A motor pinion in the robot's base gearbox has to be held on its shaft. The pinion's end has a recess 44 across and 19 deep; at its floor, which is our datum, a bore of 36 opens. The pinion's keyway, 10 wide, cuts through that floor too, out to 20.8 from the axis. The shaft ends 26 below that floor and has an M12 thread. The screw's head is 18 across and 12 high, and nothing may stand out of the recess.

The teeth are straight and give no thrust, so a clamping force of 10 kN is enough. The pinion turns at up to 4400 rev/min in oil. One per robot, 300 a year.

The plate bridges a 36 mm bore and passes the screw's force to the rim round it. A disc of 43 drops into the 44 recess and bears on a ring 3.5 wide, broken only by the keyway, which leaves 404 mm². At 10 kN that is 25 N/mm², which is harmless.

Bending sets the thickness. Across a diameter the moment is about 10,000 x (19.75 - 8) / π = 37,400 N mm. At 6 thick the section left beside the 13.5 hole sees 211 N/mm², and S235 just carries it; at 5 it would see 304 and dish. The 12 mm head then ends 1 below the pinion's face, so there is no room for much more. The screw must therefore be tightened to no more than 10 kN, which takes about 0.2 x 12 x 10 = 24 N m. The usual torque of an M12, 80 N m or more, would pull over 30 kN and bend the plate.

A plain disc with one hole is laser cut. Tumbling removes burrs that could get into the oil.

The model, in CadQuery:

```python
"""Retaining plate."""

import cadquery as cq

METRIC = {3: (0.5, 2.5, 3.4, 6.5), 4: (0.7, 3.3, 4.5, 8), 5: (0.8, 4.2, 5.5, 10), 6: (1, 5, 6.6, 11), 8: (1.25, 6.8, 9, 15), 10: (1.5, 8.5, 11, 18), 12: (1.75, 10.2, 13.5, 20), 16: (2, 14, 17.5, 26), 20: (2.5, 17.5, 22, 33)}
RETAINER_D = 43
RETAINER_THICK = 6

m = 12
d = RETAINER_D
thick = RETAINER_THICK

result = cq.Workplane("XY").circle(d / 2).circle(METRIC[m][2] / 2).extrude(thick)
```
